The cutting deck of a mower, with its engine, hangs from four swinging cranks by a bracket at each corner. Use one shape for front and rear, turned about. Datum: the pin's axis is x = 0, and the deck's top is z = 0.

- The pin is 10 mm in diameter at z = 127. It turns 45° in the bracket at each lift.
- The crank's two plates stand 22 apart, one on each side of the bracket.
- A cross tube, 40 wide and 30 high, lies on the deck and ends against the bracket's inner face. Its middle is at x = -45 at the front and x = -8 at the rear. The open end must be closed against water.
- Load: normally 210 N; 2,300 N if this corner of the deck is caught while lifting.
- Wet clippings and dust; greasing can't be relied on.
- 1,200 a year.

The bracket needs a bearing that lives without grease, and a broad foot. I cut it by laser from 15 mm S235 and weld it to deck and tube.

The bearing sets the thickness. Two flanged bushes of oil-soaked bronze, 16 mm outside, go in from both sides. Each has 7 mm of barrel, so both fit in 15 mm with 1 mm between them. With their 3 mm flanges the stack is 21 mm, which leaves 1 mm between the crank's plates. The 16 mm bore is reamed after welding, as heat would pull it out of round.

The foot runs from x = -69 to 22. That covers the end of the tube in both places, with 4 mm or more to spare for the weld, and the toe stands 4 mm over the tube's top. From there the outline rises to a 17 mm radius round the bore.

2,300 N is little for such a plate, so plain S235 does. It is powder coated, with the bore masked.

The part in CadQuery (millimetres):

```python
"""Hanger. Its pin stands over x = 0, and its toe, at -x, closes a cross tube. The deck's top is at z = 200 here, not at z = 0."""

import math
import cadquery as cq

PIVOT_Z, FRONT_PIVOT_X, REAR_PIVOT_X, SWING = 262, -415, -60, 45
ARM = 170
ARM_DX, ARM_DZ = ARM * math.cos(math.radians(SWING / 2)), ARM * math.sin(math.radians(SWING / 2))
HANGER_XS, HANGER_Z = [FRONT_PIVOT_X + ARM_DX, REAR_PIVOT_X + ARM_DX], PIVOT_Z + ARM_DZ
HANGER_T, HANGER_R, HANGER_HEEL = 15, 17, 22
HANGER_BUSH_D = 16
DECK_TOP = 200
TUBE_W = 40
TUBE_H = 30
TUBE_XS = (-303, 105)
TUBE_TOP = DECK_TOP + TUBE_H


def polar(r, angle, x=0, y=0):
    return x + r * math.cos(math.radians(angle)), y + r * math.sin(math.radians(angle))


toe = TUBE_XS[0] - TUBE_W / 2 - 4 - HANGER_XS[0]
hanger = (
    cq.Workplane("XZ")
    .polyline([(toe, DECK_TOP), (HANGER_HEEL, DECK_TOP), (HANGER_R, HANGER_Z), polar(HANGER_R, 150, 0, HANGER_Z), (toe, TUBE_TOP + 4)])
    .close()
    .extrude(HANGER_T / 2, both=True)
)
boss = cq.Workplane("XZ").moveTo(0, HANGER_Z).circle(HANGER_R).extrude(HANGER_T / 2, both=True)
bush = cq.Workplane("XZ").moveTo(0, HANGER_Z).circle(HANGER_BUSH_D / 2).extrude(HANGER_T, both=True)

result = hanger.union(boss).cut(bush)
```
